An avionics floor ties together two upright side rails, 4 mm thick with inner faces 152 mm apart, in an unmanned aircraft's pod, between a bulkhead and a frame 394 mm further aft. From its front edge and middle line it carries two circuit boards with hole patterns of 136 × 84 mm centred at 50 mm and 138 × 74 mm centred at 154 mm, a damped autopilot plate on an 80 × 94 mm pattern at 264 mm, and two radio modules, 48 mm to the right and in the middle, each with two holes at 342 and 374 mm, all for M3 and together under 1 kg. A payload frame starts 2 mm below the floor and pulls on each rail with 220 N at 3 g, 14 mm outside the rail's mid-plane; the series is 60 a year.

The floor has to hold the rails upright as well as carry the electronics. Each rail tips with 220 N × 14 mm = 3.1 N m. I choose 4 mm plywood, laser-cut and varnished: it insulates under the boards, and its edges bond well to the rails. Three tabs on each side, 30 mm long, pass through the rails and locate them.

Three round-cornered openings, 56 mm wide, save weight under the boards and the autopilot. Beside them 204 mm of the length is left, and there the tipping moment gives 3,100 / (204 × 4² / 6) = 6 MPa.

Sixteen plain 3.4 mm holes take the M3 screws from below. Low button heads are 1.65 mm high, so they stay clear of the payload frame 2 mm under the floor.

The part in build123d (millimetres):

```python
"""Deck. X runs to the left from the middle line, Y aft and Z up from the underside; the front edge lies at y = -172."""

from build123d import *

PLY = 4  # thickness of this floor, the rails and the bulkhead
BULKHEAD_Y, AFT_FRAME_Y = -176, (222, 246)
RAIL_X = 76
DECK_TABS = (-140, 25, 190)
TAB_L = 30
POWER_BOARD, POWER_BOARD_Y = (146, 94), -122
REGULATOR = (148, 84)
REGULATOR_Y = -18
BOARD_EDGE = 5
DAMPED_PLATE = (96, 110)
PILOT_Y = 92
MODULE_Y = 186
MODULE_X = (-48, 0)
ADD = Mode.ADD
CUT = Mode.SUBTRACT
HERE = Location()


def corners(width, length):
    return [(x * width / 2, y * length / 2) for x in (-1, 1) for y in (-1, 1)]


def block(x0, x1, y0, y1, z0, z1, mode=ADD, at=HERE):
    with Locations(at * Pos(x0, y0, z0)):
        Box(x1 - x0, y1 - y0, z1 - z0, align=Align.MIN, mode=mode)


def post(d, z0, z1, at=HERE, mode=ADD):
    """A cylinder on the z axis of a place."""
    with Locations(at * Pos(0, 0, (z0 + z1) / 2)):
        Cylinder(d / 2, abs(z1 - z0), mode=mode)


def slab(width, length, z0, z1, r, at=HERE, mode=ADD):
    """A plate with round corners."""
    with BuildSketch(Plane(at * Pos(0, 0, z0)), mode=Mode.PRIVATE) as outline:
        RectangleRounded(width, length, r)
    extrude(outline.sketch, z1 - z0, mode=mode)


def board_holes(size):
    return corners(size[0] - 2 * BOARD_EDGE, size[1] - 2 * BOARD_EDGE)


SPACERS = [(x, y + at) for size, at in ((POWER_BOARD, POWER_BOARD_Y), (REGULATOR, REGULATOR_Y)) for x, y in board_holes(size)]
BUFFERS = corners(DAMPED_PLATE[0] - 16, DAMPED_PLATE[1] - 16)
MODULE_SCREWS = [(x, MODULE_Y + y) for x in MODULE_X for y in (-16, 16)]

with BuildPart() as deck:
    block(-RAIL_X, RAIL_X, BULKHEAD_Y + PLY, AFT_FRAME_Y[0], 0, PLY)
    for y in DECK_TABS:
        block(-RAIL_X - PLY, RAIL_X + PLY, y - TAB_L / 2, y + TAB_L / 2, 0, PLY)
    for x, y in [*SPACERS, *((x, y + PILOT_Y) for x, y in BUFFERS), *MODULE_SCREWS]:
        post(3.4, 0, PLY, Pos(x, y, 0), CUT)
    for y, length in ((POWER_BOARD_Y, 50), (REGULATOR_Y, 40), (PILOT_Y, 100)):
        slab(56, length, 0, PLY, 10, Pos(0, y, 0), CUT)

result = deck.part
```
